Compressed air, up to 8.6 bar and pulsing, drives a diaphragm from this chamber. Datum: its back face; z runs toward the diaphragm.

- Back: a gasketed plastic block, held by six M10 bolts on a 90 mm radius. The block's hub ends 1.6 mm below the datum and carries a 31 x 2 O-ring; round it a recess 70 mm across and 10 deep is free.
- Rim at z = 53.4: radius 146, 7 mm edge, 15° back for a clamp. It takes half of a bead 8.4 x 5.2 mm at radius 138.5, and pinches a 4.5 mm web.
- Shaft guide on the axis: 29.15 mm register; flange 57 x 5.2 mm with four 3.5 mm screws on a 46 mm circle, its top at z = 15. A bumper lands there with about 11 kN, or 31 kN in a fault.
- A 160 mm plate comes to z = 18, its rim to z = 12.
- 52 mm above the axis: a 25 mm exhaust piston seals on the back face; 28 mm to either side, a 10 mm pilot rod with a 13 mm nut, and the air feed.
- 6,000 a year.

The floor is the hard part: it spans 84 mm in radius between the bolts. As a clamped disc 9 mm thick at its edge it sees 0.75 x 0.86 x 84²/9² = 56 MPa. That is the air alone. The bumper's landing is worse: at the middle of the same disc, 11 kN makes 3 x 11,000/(2π x 9²) = 65 MPa at the edge, and the fault's 31 kN makes 183. The two do not add up, since air in this chamber pushes the bumper off the floor. In the middle the floor is 15 mm thick, and under a bumper 19 mm in radius the fault makes 1.33 x 3 x 31,000/(2π x 15²) x ln(84/19) = 130 there, leaving out the shaft's hole and the rib round it. Aluminium A356 yields at about 100 as cast, which the fault would exceed, but at about 200 in temper T6. So I gravity die cast it, and it must be heat treated to T6 before it is turned. Because of that hole, a first casting must still bear 31 kN on the shaft guide's seat without a lasting set.

The floor is 15 mm thick in the middle and slopes down to 9 between 64 and 77 mm radius, which clears the plate's rim. A rib 10 mm high stands round the hub on the back, in the block's recess, and stiffens the floor where the bumper lands. Its 35 mm bore also houses the O-ring.

The dish is 9 mm thick, with rings of drafted pockets between 5 mm ribs behind it. A 21 mm exhaust port leaves the piston's nose a turned face to shut on. Spot faces 20 mm across seat the pilot's nut.

Rib, O-ring seat and gasket face are turned in one set-up. Holes are drilled in a jig, and the casting is painted.

The part in build123d (millimetres):

```python
"""Air chamber. Here z = 0 is the middle of the pump; the datum, the chamber's back face, lies at z = 38.6."""

from functools import cache
from math import cos, radians, sin, sqrt, tan
from build123d import *

DIAPHRAGM_X = 92
STROKE = 58
GASKET_GAP = 1.6
RIM_R, RIM, RIM_TAPER, LIP_R, GROOVE_R, GROOVE_DEPTH = 146, 7, 15, 131, (135, 142), 3.5
PINCH = 3.6
LIP_ROUND, GROOVE_ROUND = 4, 0.8  # the diaphragm rolls over the lips' radius
INNER_PLATE = 4
SPIGOT = 4.8  # the gap between the two plates that hold the diaphragm's middle
BUMPER = 3
SHOULDER_X = DIAPHRAGM_X - SPIGOT / 2 - INNER_PLATE
STOP_X = SHOULDER_X - BUMPER - STROKE / 2
BLOCK_X = 37
BARREL_R = 90
LOBE_R = 18
BOLTS = [(BARREL_R * cos(radians(a)), BARREL_R * sin(radians(a))) for a in range(30, 360, 60)]
TUBE_Y = 28
TUBE_Z = 52
TUBE_HOLE = 11
TUBES = [(TUBE_Y, TUBE_Z), (-TUBE_Y, TUBE_Z)]  # the pilot bore, and the feed to the air chambers
SEAL_BORE = 29.3
EXHAUST_PORT = 21
CHAMBER_X, CHAMBER_FLOOR, DISH_WALL, DISH_R, DISH_X = BLOCK_X + GASKET_GAP, 5, 9, 180, 199
POCKETS, POCKET_RIB, POCKET_BLEND, OUTER_POCKET, INNER_POCKET = 24, 5, 1.6, (110, 131.5), (92.5, 101.5)
DISH_SLOPE = 33.5
FLOOR_X = CHAMBER_X + CHAMBER_FLOOR
RETAINER_FLANGE = 5.2
RETAINER_R = 28.5
RETAINER_PCD = 46
FLOOR_SLOPE, FLOOR_RIM = (64, 77), 9  # the floor is full height inside these radii, and this thick outside them, to bear a stalled stroke
HUB_RIB, HUB_RIB_R, HUB_BLEND = 10, (29, 32), 3  # a rib round the hub, on the gasket side, bears the bumper's landing: height, radii at crest and root, and blend
HUB_BORE, HUB_RIB_X = 35, CHAMBER_X - HUB_RIB  # the rib's bore holds an O-ring 31 x 2 on the end of the block's hub
SPOT_FACE = 20
SCREW_PILOT = 3.1
SCREW_DEPTH = 8
RETAINER_X = STOP_X - RETAINER_FLANGE  # the bumper lands on its flange, which is sunk in the chamber's floor
RETAINER_SCREWS = [tuple(at.position)[:2] for at in PolarLocations(RETAINER_PCD / 2, 4, 45)]
AIR_PORTS = [([(0, 0)], SEAL_BORE), ([(0, TUBE_Z)], EXHAUST_PORT), (TUBES, TUBE_HOLE), (BOLTS, 11)]
CUT = Mode.SUBTRACT


def outline(points):
    """A flat face through (u, v) corners; a third number rounds that corner."""
    area = sum(a[0] * b[1] - a[1] * b[0] for a, b in zip(points, points[1:] + points[:1]))
    face = Face(Wire.make_polygon([p[:2] for p in points[::1 if area > 0 else -1]]))
    for u, v, radius in (p for p in points if len(p) > 2):
        face = face.fillet_2d(radius, [face.vertices().sort_by_distance((u, v, 0))[0]])
    return face


def turned(points, plane=Plane.XY, mode=Mode.ADD):
    """Revolves (radius, height) corners about the plane's normal."""
    return revolve(plane.location * (Plane.XZ * outline(points)), Axis(plane.origin, plane.z_dir), mode=mode)


def prism(points, plane, start, end, taper=0, mode=Mode.ADD):
    """Extrudes corners drawn on a plane from one offset to another; it narrows by the taper."""
    base = plane.offset(start) if end > start else plane.offset(start).reverse()
    solid = Solid.extrude(plane.offset(start).location * outline(points), plane.z_dir * (end - start))
    return add(solid.draft(solid.faces().filter_by(base, reverse=True), base, taper) if taper else solid, mode=mode)


def peg(places, d, plane, start, end, taper=0, mode=Mode.ADD):
    """Round bosses or holes at one or more places on a plane, of diameter d at their start."""
    tip = d / 2 - abs(end - start) * tan(radians(taper))
    one = Solid.revolve(Plane.XZ * outline([(0, start), (d / 2, start), (tip, end), (0, end)]), 360, Axis.Z)
    add([plane.location * Pos(*at) * one for at in (places if isinstance(places, list) else [places])], mode=mode)


def rim_x(r):
    return RIM + (RIM_R - r) * tan(radians(RIM_TAPER))


def bead_groove(plane):
    """The groove for the diaphragm's bead, and the rounded lip that pinches its web."""
    inner, outer = GROOVE_R
    turned([(120, 0), (outer, 0), (outer, GROOVE_DEPTH, GROOVE_ROUND), (inner, GROOVE_DEPTH, GROOVE_ROUND), (inner, PINCH / 2), (120, PINCH / 2)], plane, CUT)
    fillet(edges().filter_by(GeomType.CIRCLE).sort_by_distance(plane.from_local_coords((LIP_R - 1, 0, PINCH / 2)))[0], LIP_ROUND)


def dish_inside(r):
    return DIAPHRAGM_X - PINCH / 2 + (r - LIP_R) * tan(radians(DISH_SLOPE))


def sector(radii, rib, corner=0):
    """One pocket between two radial ribs."""
    half = radians(180 / POCKETS)
    corners = [(r * cos(half), r * sin(half) - rib / 2) for r in radii]
    return [(u, v, corner)[:3 if corner else 2] for u, v in corners + [(u, -v) for u, v in reversed(corners)]]


def skin(r):
    return DISH_X - sqrt(DISH_R**2 - r**2)


def pockets(radii, corner, start, angles):
    """A ring of drafted pockets in the back of the dish, blended into their floors."""
    wall = DISH_WALL / cos(radians(DISH_SLOPE))
    with BuildPart(mode=Mode.PRIVATE) as one:
        prism(sector(radii, POCKET_RIB, corner), Plane.XY, start, DIAPHRAGM_X, 1.5)
        turned([(80, dish_inside(80) - wall), (140, dish_inside(140) - wall), (140, 100), (80, 100)], mode=CUT)
        fillet(one.faces().sort_by(Axis.Z)[-1].edges(), POCKET_BLEND)
    add([Rot(0, 0, angle) * one.part for angle in angles])


@cache
def air_chamber_casting():
    face, hub_r = DIAPHRAGM_X, BARREL_R - 1
    ring = [(k + 0.5) * 360 / POCKETS for k in range(POCKETS)]
    pad = ring[POCKETS // 2 - 1]  # one inner pocket is filled, for a part number
    with BuildPart() as hollows:
        pockets(OUTER_POCKET, 3.5, skin(OUTER_POCKET[0]) - 1, ring)
        pockets(INNER_POCKET, 2.5, CHAMBER_X, [angle for angle in ring if angle != pad])
        peg(BOLTS, 2 * LOBE_R, Plane.XY, CHAMBER_X, 62, taper=-1.2, mode=CUT)
    with BuildPart() as chamber:
        with BuildSketch(Plane.XZ) as side:
            with BuildLine():
                RadiusArc((hub_r, skin(hub_r)), (135, skin(135)), -DISH_R)
                Polyline((135, skin(135)), (135.1, face - rim_x(135.1)), (RIM_R - 0.2, face - rim_x(RIM_R - 0.2)), (RIM_R, face), (0, face), (0, CHAMBER_X),
                         (hub_r - 0.2, CHAMBER_X), (hub_r, skin(hub_r)))
            make_face()
            fillet(side.vertices().sort_by_distance((135.1, face - rim_x(135.1), 0))[0], 2)
        revolve(axis=Axis.Z)
        peg(BOLTS, 2 * LOBE_R - 0.4, Plane.XY, CHAMBER_X, 62, taper=-1.2)
        turned([(0, STOP_X), (FLOOR_SLOPE[0], STOP_X, 10), (FLOOR_SLOPE[1], CHAMBER_X + FLOOR_RIM, 6), (hub_r - 5, CHAMBER_X + FLOOR_RIM, 4), (hub_r - 4.5, dish_inside(hub_r - 4.5), 3),
                (LIP_R + 1, dish_inside(LIP_R + 1)), (LIP_R + 1.2, face), (0, face)], mode=CUT)
        peg(BOLTS, 2 * LOBE_R - 9.5, Plane.XY, FLOOR_X, 78, taper=-1.5, mode=CUT)
        add(hollows.part, mode=CUT)
        crest, root = HUB_RIB_R
        turned([(0, HUB_RIB_X), (crest, HUB_RIB_X), (root, CHAMBER_X, HUB_BLEND), (root + HUB_BLEND, CHAMBER_X), (0, FLOOR_X)])
    return chamber.part


with BuildPart() as chamber:
    add(air_chamber_casting())
    bead_groove(Plane.XY.offset(DIAPHRAGM_X).reverse())
    peg((0, 0), 2 * RETAINER_R + 1, Plane.XY, RETAINER_X, STOP_X, mode=CUT)
    peg((0, 0), HUB_BORE, Plane.XY, HUB_RIB_X, CHAMBER_X, mode=CUT)
    peg(RETAINER_SCREWS, SCREW_PILOT, Plane.XY, RETAINER_X, RETAINER_X - SCREW_DEPTH, mode=CUT)
    peg(TUBES, SPOT_FACE, Plane.XY, FLOOR_X, STOP_X, mode=CUT)  # seats for the pilot's nut
    for places, d in AIR_PORTS:
        peg(places, d, Plane.XY, CHAMBER_X, STOP_X, mode=CUT)

result = chamber.part
```
